- Job: closes the top of a floor-standing battery cabinet and sheds dripping water (IP21, indoors).
- Datum: the upper edge of the cabinet wall, height 0, and the middle of the cabinet's width.
- The wall is a U of 1.9 mm steel sheet, 550 wide outside, open to the front. Its outer back face lies 244 behind the front edge. The roof is welded to it, and the seam must finish flush.
- At both rear corners the wall is cut away for a plug recess, 50 wide and 226 long, open to side and back. The recess's inner walls rise to 8.1 and are welded under the roof.
- A removable front cover meets the roof's front edge with a 0.5 gap. A soft seal below pushes that edge up with about 40 N. The seal sits on a folded steel angle, 540 long, that is welded under the roof 7 behind the edge.
- The plugs stay inside the recesses, save a plastic latch tab on each that stands 5 outside the wall's face.
- Height above the datum: at most 20.
- 2,000 a year.

The roof must join a sheet wall flush and keep drips off the plugs in two open recesses. I cut it by laser from 1.9 mm DC01, the wall's own gauge, and fold it. At 2,000 a year a press tool is not worth its price.

The top is 550 x 244 and closed over the cabinet's inside. Lips 10 high run down both sides and the back. Where there is wall, they butt on its edge in the same plane, so the weld can be ground flush. Over the recesses the same lips hang free and let water drip off at the recesses' outer edge. The plugs' latch tabs stand 5 further out, so drips do wet them; they are plastic and carry no current. 

The underside sits 8.1 above the wall's edge, where the recess walls end. The front edge has no lip: the seal's angle, welded beneath it, takes the seal's push back and stiffens the edge. The side lips run through to the back face. The back lip fits between them with 0.4 at each end, narrow enough to weld. Reliefs 2 wide keep the bends from tearing at the rear corners; they open over the recesses, behind the plugs.

CAD program (build123d, mm):

```python
"""Roof. Closed top with a drip lip on three sides; it overhangs both plug recesses.

Heights count from the floor: the wall's upper edge, the brief's datum, is at z = 915.
The front faces -x, and the roof's front edge is at x = -106.
"""

from build123d import *

UP = (0, 0, 1)
THIN = 1.52
WALL = 1.9
MEDIUM = 2.28
THICK = 3.04
BEND = {THIN: 2, WALL: 2, MEDIUM: 2.5, THICK: 3.5}
RELIEF, CORNER_GAP = 2, 0.4
DEPTH, WIDTH, BODY_H, CASTER_H = 276, 550, 850, 75
FRONT_X, BACK_X, SIDE_Y, TOP_Z = -DEPTH / 2, DEPTH / 2, WIDTH / 2, CASTER_H + BODY_H
IN_X = BACK_X - WALL
IN_Y = SIDE_Y - WALL
CEILING_Z = TOP_Z - WALL
SEAM_X = FRONT_X + 32
ROOF_LIP = 10
EAVES_Z = TOP_Z - ROOF_LIP


def at_x(x):
    """Sketch plane in y and z."""
    return Plane.YZ.offset(x)


def at_y(y):
    """Sketch plane in x and z; it extrudes toward -y."""
    return Plane.XZ.offset(-y)


def at_z(z):
    return Plane.XY.offset(z)


def outline(plane, points):
    """A polygon; a third number rounds that corner."""
    with BuildSketch(plane) as sketch:
        Polygon(*[p[:2] for p in points], align=None)
        for point in points:
            if len(point) == 3:
                fillet(sketch.vertices().sort_by_distance(point[:2])[0], point[2])
    return sketch.sketch


def patch(plane, us, vs, radius=0):
    """A rectangle between two pairs of limits."""
    rounding = (radius,) if radius else ()
    return outline(plane, [(us[i], vs[j], *rounding) for i, j in ((0, 0), (1, 0), (1, 1), (0, 1))])


def folded(plane, path, t, radius=None):
    """Section of bent sheet: one face follows the path, and the metal lies to its left."""
    radius = radius or BEND[t]
    ways = [(Vector(b) - Vector(a)).normalized() for a, b in zip(path, path[1:])]
    near, far = [], []
    for point, before, after in zip(path, [ways[0], *ways], [*ways, ways[-1]]):
        mitre = Vector(point) + Vector(UP).cross(before + after) * t / (1 + before.dot(after))
        turn = before.cross(after).Z
        radii = (radius + t, radius) if turn > 0 else (radius, radius + t)
        near.append((*point, radii[0]) if before != after else point)
        far.append((mitre.X, mitre.Y, radii[1]) if before != after else (mitre.X, mitre.Y))
    return outline(plane, near + far[::-1])


zone = BEND[WALL] + WALL
root_x, flat_y = BACK_X - zone - RELIEF, SIDE_Y - zone
with BuildPart() as roof:
    path = [(SIDE_Y, EAVES_Z), (SIDE_Y, TOP_Z), (-SIDE_Y, TOP_Z), (-SIDE_Y, EAVES_Z)]
    extrude(folded(at_x(SEAM_X), path, WALL), BACK_X - SEAM_X)
    extrude(patch(at_z(CEILING_Z), (root_x, BACK_X), (-flat_y, flat_y)), WALL, mode=Mode.SUBTRACT)
    extrude(folded(at_y(0), [(BACK_X, EAVES_Z), (BACK_X, TOP_Z), (root_x, TOP_Z)], WALL), flat_y - RELIEF, both=True)
    extrude(patch(at_x(IN_X), (CORNER_GAP - IN_Y, IN_Y - CORNER_GAP), (EAVES_Z, TOP_Z - zone - RELIEF)), WALL)

result = roof.part
```
